A robot clings to ceilings with an open, spinning impeller. This ring shrouds the impeller's rim, so that less air leaks into the low pressure from the side.
- Datum: the base plate's upper face, on the impeller's axis.
- Impeller: 120 mm radius, its vanes ending 20 mm above the plate, at 9,000 rpm.
- Concrete: 27.5 mm above the plate, 1.5 mm less under suction. Steps of 3 mm and ridges pass by, and the ring must ride over any that it meets.
- Fixing: six M3 screws from below on a radius of 127.5 mm, the first at 30°, then every 60°.
- Room: free to a radius of 140 mm, except for nuts and screw heads on the plate, up to 4 mm high, that reach in to 129.5 mm at 19°, 161°, 229° and 311°.
- Pressure on the wall is about 3 kPa, inward.
- 20 needed a year.

The ring should come close to the concrete without catching. At 21.5 mm tall it leaves a gap of 6, which becomes 4.5 under suction and 1.5 over a 3 mm step.

It is sintered in PA12: a thin ring of this size would waste most of a machined block, and 20 a year don't pay for a mould. The bore has a radius of 122.5 mm, so the rotor has 2.5 mm of play for print tolerance and flexing. The wall is 1.8 mm thick.

Near the top the wall spreads into a small flange of 128 mm radius, which keeps the free edge round. From there a bevel leads up to the flat top, so a ridge higher than expected pushes the ring away and doesn't hook it from outside.

The bore's top edge is bevelled too. Under suction, a short ridge of 4.5 to 6 mm (at 6 it reaches the vanes) that has slipped inside the ring overlaps its top by up to 1.5 mm, and would hook a square edge on the far side. So this edge has a chamfer of 1.5 mm, which leaves a flat 1 mm wide.

Six bosses, 8 mm across and 7.5 tall, stand outside the bore. Each takes a heat-set M3 insert in a blind hole, so no air leaks through it.

The part in OpenSCAD (millimetres):

```openscad
// Impeller cover. Shrouds the impeller's rim. Its flat face stands off the concrete, between two bevels that ride over ridges.

$fn = 96;

PLATE_T = 3;
FACE = PLATE_T / 2;
INSERT_HOLE = 4;
INSERT_DEEP = 6;
AXLE_Z = 1;
WHEEL_R = 28;
CEILING = AXLE_Z + WHEEL_R;
COVER_R = 128;
COVER_BORE_R = 122.5;
COVER_WALL = 1.8;
COVER_GAP = 6;
COVER_SCREW_R = 127.5;
COVER_SCREWS = [30 : 60 : 330];

top = CEILING - COVER_GAP - FACE;
outer = COVER_BORE_R + COVER_WALL;
eps = 0.01;

module at_screws() {
    for (a = COVER_SCREWS)
        rotate([0, 0, a])
            translate([COVER_SCREW_R, 0, 0])
                children();
}

module shroud() {
    rotate_extrude($fn = 360)
        polygon([
            [COVER_BORE_R, 0],
            [outer, 0],
            [outer, top - 4],
            [COVER_R, top - 4],
            [COVER_R, top - 2.6],
            [outer + 0.7, top],
            [COVER_BORE_R + 1.5, top],
            [COVER_BORE_R, top - 1.5]  // the inner bevel frees ridges that have slipped inside
        ]);
}

difference() {
    union() {
        shroud();
        at_screws()
            cylinder(r = 4, h = INSERT_DEEP + 1.5);
    }
    at_screws()
        translate([0, 0, -eps])
            cylinder(d = INSERT_HOLE, h = INSERT_DEEP + eps);
}
```
